Design the inner bearing carrier of a robot's knee. Datum: the knee's axis and the thigh's inner face, y = 0, positive into the thigh.

It holds a thin bearing, 90 x 106 x 8, at y = 5 to 13. A second bearing sits in the thigh frame at y = 37 to 45, and a belt pulls upward between them. At worst the belt puts 2.3 kN on your bearing and the loaded leg 2.6 kN more, also upward.

The hub's flange, 122 mm across, turns from y = -4 to 2.5. The shin is bolted to that flange and sweeps across your part and its screws, with its face at y = -4. The belt pulley begins at y = 13. The thigh's rim has a radius of 86 mm. It offers M4 threads on radius 81 at 5, 175, 213, 251, 289 and 327 degrees, and two 6 mm pins on radius 80 at 194 and 346 degrees, standing 3 mm proud. Angles run from the rear, upward.

Both bearings must line up. We build 60 knees a year.

Everything that matters is round, so the plate is turned from 7075, and the holes are milled afterwards.

A 3 mm flange, 172 mm across, covers the thigh's rim. Its 124 mm opening clears the turning hub flange by 1 mm all round. Inside, a stepped ring reaches into the thigh and carries the 106 mm seat, with a 3.5 mm wall. A lip 1.5 mm thick stops the bearing at y = 5 and stays 1 mm off the hub's flange. The ring ends at y = 12.5, short of the pulley.

Six sunk M4 screws only clamp. The pins set the position and take the load: 4.9 kN on two 6 mm pins is 87 MPa of shear, and 136 MPa against the 3 mm flange. One hole is round, the other a slot 0.5 mm longer each way toward the first. It forgives the spacing, but both pins still bear upward.

CAD program (FreeCAD, mm):

```python
"""Knee plate."""

import math
import FreeCAD as App
import Part
from FreeCAD import Vector

X, Y = Vector(1, 0, 0), Vector(0, 1, 0)


def polar(radius, angle, y):
    return Vector(radius * math.cos(math.radians(angle)), y, radius * math.sin(math.radians(angle)))


KNEE_R = 86
KNEE_BEARING, KNEE_BEARING_Y = (90, 106, 8), (5, 37)
HUB_FLANGE = 122
HUB_Y = (-7, -4, 2.5, 50)
KNEE_PLATE_GRIP = 3
KNEE_PLATE_SPOTS = [polar(81, a, -KNEE_PLATE_GRIP) for a in (5, 175, 213, 251, 289, 327)]
KNEE_DOWEL_SPOTS = [polar(80, a, -KNEE_PLATE_GRIP) for a in (194, 346)]
KNEE_DOWEL_SLIP, KNEE_DOWEL_FLOAT = 6.02, 0.5  # the plate's second hole is a slot toward the first
SCREW_M, SCREW_CLEARANCE = 4, 4.5
SCREW_HEAD, SCREW_HEAD_HIGH = 8.96, 2.48


def slot(a, b, width):
    """A face across y, laid round two centres that lie along x."""
    r = width / 2
    up = Vector(0, 0, r)
    return Part.Face(Part.Wire([
        Part.LineSegment(a - up, b - up).toShape(),
        Part.Arc(b - up, b + X * r, b + up).toShape(),
        Part.LineSegment(b + up, a + up).toShape(),
        Part.Arc(a + up, a - X * r, a - up).toShape(),
    ]))


def turned(profile):
    """Revolves a section of (diameter, y) about the y axis."""
    points = [Vector(d / 2, y, 0) for d, y in profile]
    return Part.Face(Part.makePolygon(points + points[:1])).revolve(Vector(0, 0, 0), Y, 360)


seat, y = KNEE_BEARING[1], KNEE_BEARING_Y[0]
plate = turned([
    (HUB_FLANGE + 2, -3), (2 * KNEE_R, -3), (2 * KNEE_R, 0), (HUB_FLANGE + 9, 0),
    (HUB_FLANGE + 9, y + 1.5), (seat + 7, y + 1.5), (seat + 7, y + 7.5),
    (seat + 2 * 0.5, y + 7.5), (seat, y + 7.5 - 0.5), (seat, y),
    (101, y), (101, HUB_Y[2] + 1), (HUB_FLANGE + 2, HUB_Y[2] + 1),
])

# Clearance holes, with countersinks for sunk heads
cuts = []
for spot in KNEE_PLATE_SPOTS:
    cuts.append(Part.makeCylinder(SCREW_CLEARANCE / 2, KNEE_PLATE_GRIP, spot, Y))
    cuts.append(Part.makeCone(SCREW_HEAD / 2, SCREW_M / 2, SCREW_HEAD_HIGH, spot, Y))

first, second = KNEE_DOWEL_SPOTS
cuts.append(Part.makeCylinder(KNEE_DOWEL_SLIP / 2, KNEE_PLATE_GRIP, first, Y))
cuts.append(slot(second - X * KNEE_DOWEL_FLOAT, second + X * KNEE_DOWEL_FLOAT, KNEE_DOWEL_SLIP).extrude(Y * KNEE_PLATE_GRIP))

result = plate.cut(cuts).removeSplitter()
Part.show(result)
```
